Design the hour hand of a small three-hand quartz watch.

Heights are from the dial's front face.

- The hour pipe is 1.20 mm across and ends at 0.55 mm. The hand is held by friction alone, and is pressed on by hand tools.
- The dial's centre hole is 1.6 mm.
- The minute hand's collar turns above, with its lower edge at 0.65 mm.
- The seconds scale begins 8.45 mm from the centre. The minute hand is 8 mm long and 1 mm wide, and the two must be told apart at a glance.
- The hand must touch neither neighbour at any angle.
- Sealed inside the case, behind glass.

The watch sells 100,000 a year, one hand in each.

A flat 0.15 mm blade alone would have little hold on the pipe, so the hand has a drawn collar 0.3 mm deep below it. Together they grip over 0.45 mm. The hole is 1.19 mm, nominally 0.01 mm tight, with a narrow band so that the nickel inside it has room.

Flush with the pipe's end, the blade lies 0.40 to 0.55 mm above the dial and 0.1 mm below the minute hand's collar. Its own collar is 1.34 mm across and ends 0.1 mm above the dial; it would pass through the dial's hole in any case.

The reach is 6.1 mm and the blade is 1.2 mm wide, so it is clearly shorter and broader than the minute hand. A slot 3.1 x 0.55 mm lightens it and leaves 0.325 mm of metal each side, over twice the strip's thickness, which a punch can cut cleanly. Brass strip suits the progressive die and the drawn collar. Nickel keeps it bright.

The part in CadQuery (millimetres):

```python
"""Hour hand. z = 0 is the underside of the blade, 0.4 mm above the dial's front face."""

import cadquery as cq

HOUR_SEAT = 1.2
HAND_T = 0.15
HAND_GRIP = 0.01
HOUR_HAND = dict(hole=HOUR_SEAT - HAND_GRIP, collar=0.3, hub=2.2, neck=0.6, width=1.2, shoulder=1.8, reach=6.1, window=(2.2, 5.3, 0.55))


def blade(hub, neck, width, shoulder, reach, **_):
    upper = [(reach, 0.1), (reach - 0.7 * width, width / 2), (shoulder, width / 2),
             (shoulder - 0.25, neck / 2), (0, neck / 2)]
    lower = [(x, -y) for x, y in reversed(upper)]
    disc = cq.Workplane("XY").circle(hub / 2).extrude(HAND_T)
    return cq.Workplane("XY").polyline(upper + lower).close().extrude(HAND_T).union(disc)


sizes = HOUR_HAND

start, end, width = sizes["window"]
hole = sizes["hole"]
window = cq.Workplane("XY").center((start + end) / 2, 0).slot2D(end - start, width).extrude(HAND_T)
collar = cq.Workplane("XY").circle((hole + HAND_T) / 2).extrude(-sizes["collar"])  # drawn collar

result = (
    blade(**sizes)
    .cut(window)
    .union(collar)
    .faces(">Z")
    .workplane(origin=(0, 0, 0))
    .hole(hole)
)
```
